- Carries the emergency stop button of a laboratory robot, in an opening of the body's top plate.
- Datum: upper face of the floor plate. It has two 3.4 mm holes 30 mm apart, with access from below.
- The top plate's upper face is at 30 mm. The button's head should stand about 6 mm above that, for a flat hand.
- Button: 8 mm threaded neck, head top 10 mm above its seat. Neck and solder lugs reach 16 mm below the seat, and a nut 10 mm across flats goes on from beneath.
- Two thin leads leave below the button.
- A hand may push with 50 N.
- Two a year, used indoors.

For the head to stand at 36 mm, the button's seat must be 26 mm above the floor. A bridge does that: two legs, a roof with an 8.3 mm hole, and a foot on each side over the floor's holes. Printed in PA12 it is one piece without tooling.

The bridge is 16 mm wide inside and open at both ends, so the 10 mm nut can be turned and the leads get out. The lugs end 10 mm above the floor.

Legs, roof and feet are 2.5 mm thick. The weak place is the roof beside the hole, 7.7 mm wide in all. With 50 N in the middle of a 16 mm span it bends at 200 N·mm, about 25 MPa, roughly half of what printed PA12 bears. The roof's outer corners are rounded by 3.5 mm, which leaves 2.1 mm of wall there.

The part in OpenSCAD (millimetres):

```openscad
// Stop bracket. A bridge that lifts the stop button into the opening.

$fn = 96;

POCKET_PLAY = 0.15;
M3_HOLE = 3.4;
STOP_H = 26;
STOP_W = 16;
STOP_WALL = 2.5;
STOP_FEET = 15;
STOP_D = 8;

eps = 0.01;

// Upright block with its two top corners rounded.
module bridge_profile(width, height, r) {
    hull() {
        translate([-width / 2, 0])
            square([width, height - r]);
        for (side = [-1, 1])
            translate([side * (width / 2 - r), height - r])
                circle(r);
    }
}

// Side view: feet and bridge, open underneath.
module bracket_profile() {
    feet = 2 * STOP_FEET + 10;
    difference() {
        union() {
            translate([-feet / 2, 0])
                square([feet, STOP_WALL]);
            bridge_profile(STOP_W + 2 * STOP_WALL, STOP_H, STOP_WALL + 1);
        }
        translate([-STOP_W / 2, -eps])
            square([STOP_W, STOP_H - STOP_WALL + eps]);
    }
}

module bracket() {
    difference() {
        rotate([90, 0, 90])
            linear_extrude(STOP_W, center = true)
                bracket_profile();
        cylinder(r = STOP_D / 2 + POCKET_PLAY, h = STOP_H + eps);
        for (y = [-STOP_FEET, STOP_FEET])
            translate([0, y, -eps])
                cylinder(d = M3_HOLE, h = STOP_WALL + 2 * eps);
    }
}

bracket();
```
